- Closes the electronics bay of a drone and carries its 3.8 kg battery, which is strapped on top and presses down with about 190 N at full thrust without payload.
- Datum: aircraft's centre, x left, y aft, mm.
- It rests on M4 pillars at (±26.5, −212), (±22, −82), (±22, 85) and (±22.5, 212).
- Two upright camera cheeks, 3 thick, at x = ±26 need slots for tabs 10 long at y = −198 and 14 long at y = −176.
- The camera sits on the centre line at y = −183 and looks forward and up to 40° upward.
- At the tail an antenna block 20 wide rises through the plate's level from y = 210 aft.
- Arm bolts at (±38.5, ±33.5), with 7.6 mm heads on the deck below, must be reachable from above.
- Battery straps are up to 30 wide.
- 500 a year, used outdoors.

The battery bends the plate between the middle pillars, 167 mm apart. In 3 mm phenolic laminate, with 46 mm of width left beside the windows, that is 190 × 167 / 8 / 69 mm³ = 57 MPa, against about 120. So a light, flat laminate sheet is enough, routed in one piece 438 mm long and 74 mm wide.

Between y = −72 and 75 it narrows to 66 mm. The arm bolts' heads begin 34.7 mm from the centre line, so a key reaches them with the plate on. A notch in the nose opens the camera's upward view, and one in the tail clears the antenna block.

Two slots of 32 × 3.5 mm at y = −115 take a strap. Six pairs of windows, 10 mm wide, save weight, and the three long pairs, of 44 mm and more, can take more straps. The cheek slots have 0.1 mm of play and round reliefs at their ends, so the tabs seat fully.

The model, in CadQuery:

```python
"""Top plate."""

import cadquery as cq

SIDES = (1, -1)
M4_HOLE = 4.2
PLATE_T = 3
TOP_EDGE = [(14, -196), (19, -218), (32.5, -218), (32.5, -150), (37, -143), (37, -80), (33, -72), (33, 75), (37, 83),
            (37, 149), (31, 156), (31, 220), (17, 220), (9, 194)]
TOP_R = 3.5
TOP_WINDOW_X, TOP_WINDOW_W = 16, 10
TOP_WINDOWS = [(-161, 15), (-119, 44), (1, 68), (65, 15), (117, 46), (161, 15)]  # middle, length
TOP_STRAP = (26.5, -115, 32)  # x, middle, length
STRAP_W = 3.5
STANDOFFS = [(side * x, y) for x, y in ((26.5, -212), (22, -82), (22, 85), (22.5, 212)) for side in SIDES]
CHEEK_X = 26
CHEEK_TABS, TAB_PLAY, TAB_RELIEF = (-198, -176), 0.1, 1.3
UPPER_TABS = (10, 14)


def both_sides(half):
    """A closed outline from its +x half."""
    return half + [(-x, y) for x, y in reversed(half)]


def holes(spots, d):
    return cq.Workplane("XY").pushPoints(spots).circle(d / 2).extrude(PLATE_T)


def slots(x, y, length, width=STRAP_W):
    """A pair of slots along the body, one on each side."""
    return cq.Workplane("XY").pushPoints([(x, y), (-x, y)]).slot2D(length, width, 90).extrude(PLATE_T)


def windows(x, y, length, width):
    """A pair of windows along the body, one on each side."""
    return (
        cq.Workplane("XY")
        .pushPoints([(x, y), (-x, y)])
        .rect(width, length)
        .extrude(PLATE_T)
        .edges("|Z")
        .fillet(TOP_R)
    )


def tab_slots(lengths):
    """Snug on the cheeks' tabs, with cutter reliefs at both ends."""
    cut = cq.Workplane("XY")
    for y, length in zip(CHEEK_TABS, lengths):
        relief_y = (length + TAB_PLAY) / 2 - TAB_RELIEF
        cut = (
            cut.pushPoints([(side * CHEEK_X, y) for side in SIDES])
            .rect(PLATE_T + TAB_PLAY, length + TAB_PLAY)
            .extrude(PLATE_T)
            .pushPoints([(side * CHEEK_X, y + end * relief_y) for side in SIDES for end in (1, -1)])
            .slot2D(PLATE_T + TAB_PLAY + 2 * TAB_RELIEF, 2 * TAB_RELIEF)
            .extrude(PLATE_T)
        )
    return cut


plate = cq.Workplane("XY").polyline(both_sides(TOP_EDGE)).close().extrude(PLATE_T).edges("|Z").fillet(TOP_R)
for y, length in TOP_WINDOWS:
    plate = plate.cut(windows(TOP_WINDOW_X, y, length, TOP_WINDOW_W))
plate = plate.cut(slots(*TOP_STRAP)).cut(tab_slots(UPPER_TABS)).cut(holes(STANDOFFS, M4_HOLE))

result = plate
```
